Inside a small boxing robot, the battery lies below two shoulder motors and their leads. A part is needed between them, to keep leads and plugs off the battery and to tie the torso's front and back walls together.

Heights are from the underside of the torso floor; x is from midway between the walls.

- Wall inner faces at x = ±33, each with three holes for countersunk M2 x 4 screws at height 39, y = -16, 0 and 16. The walls are 2 mm thick.
- Battery 70 mm across, its top at height 27; motor undersides at 41. The motors stay at least 8 mm from either wall.
- Wall holes of 10 mm diameter at height 37, y = ±26.5, stay open.
- Width available: 80 mm.
- A 25 N punch reaches the walls through the motors.

Yearly need: 300 pieces, for indoor use.

The part must reach both walls and give each three threads, so a tray with two upturned flanges can do both jobs. It is 2 mm 5052-H32, laser-cut and folded. The flanges are tapped M2, and a 4 mm screw through a 2 mm wall just fills the thread. The 1.6 mm tapping holes start 1.2 mm above the bend, where folding would pull them oval, so they are drilled and tapped after it.

The tray lies at height 33 to 35. That leaves 6 mm above the battery and 6 mm below the motors. The flanges rise to 42.5, past the motors' undersides, but they stand against the walls where no motor reaches. They are 40 mm wide, so they end 1.5 mm short of the open wall holes.

The tray is 75 mm wide, to cover the battery's 70 mm length, and has no windows. Four of 18 x 26 mm would save about 10 g, but they would lie right over the battery, and a lead or a loose plug could drop through them onto it. The unbroken sheet also carries the push from wall to wall. For 25 N that is ample.

The part in FreeCAD (millimetres):

```python
"""Battery deck."""

import FreeCAD as App
import Part
from FreeCAD import Vector

T = 2
M2 = 2
CHEST_X = -37
BACK_X = 33
TORSO_W = 77
DECK_Z = 33
DECK_BOLT_Z = 39
BOLT_ROW = (-16, 0, 16)
X = Vector(1, 0, 0)
Z = Vector(0, 0, 1)


def fold(start, end, u, v, t=T):
    """A right-angle fold about the line start-end, from direction u round to direction v."""
    a, b = Vector(*start), Vector(*end)
    section = Part.Face(Part.makePolygon([a + u * t, b + u * t, b + u * (2 * t), a + u * (2 * t), a + u * t]))
    return section.revolve(a, u.cross(v), 90)


flat, half, rise = (BACK_X - CHEST_X) / 2 - 3 * T, BOLT_ROW[-1] + 4, DECK_Z + 2 * T
top = DECK_BOLT_Z + 1.5 + 2

tab = Part.makeBox(T, 2 * half, top - rise, Vector(flat + T, -half, rise))
corners = [e for e in tab.Edges if abs(e.Length - T) < 1e-6 and abs(e.CenterOfMass.z - top) < 1e-6]
tab = tab.makeFillet(2, corners)
for y in BOLT_ROW:
    tab = tab.cut(Part.makeCylinder(M2 / 2, 3 * T, Vector(flat, y, DECK_BOLT_Z), X))
side = tab.fuse(fold((flat, -half, rise), (flat, half, rise), X, Z * -1))

# without windows, to keep leads and plugs off the battery
plate = Part.makeBox(2 * flat, TORSO_W - 2, T, Vector(-flat, -(TORSO_W - 2) / 2, DECK_Z))
plate = plate.makeFillet(3, [e for e in plate.Edges if abs(e.Length - T) < 1e-6])

deck = plate.multiFuse([side, side.mirror(Vector(0, 0, 0), X)]).removeSplitter()

result = deck
Part.show(result)
```
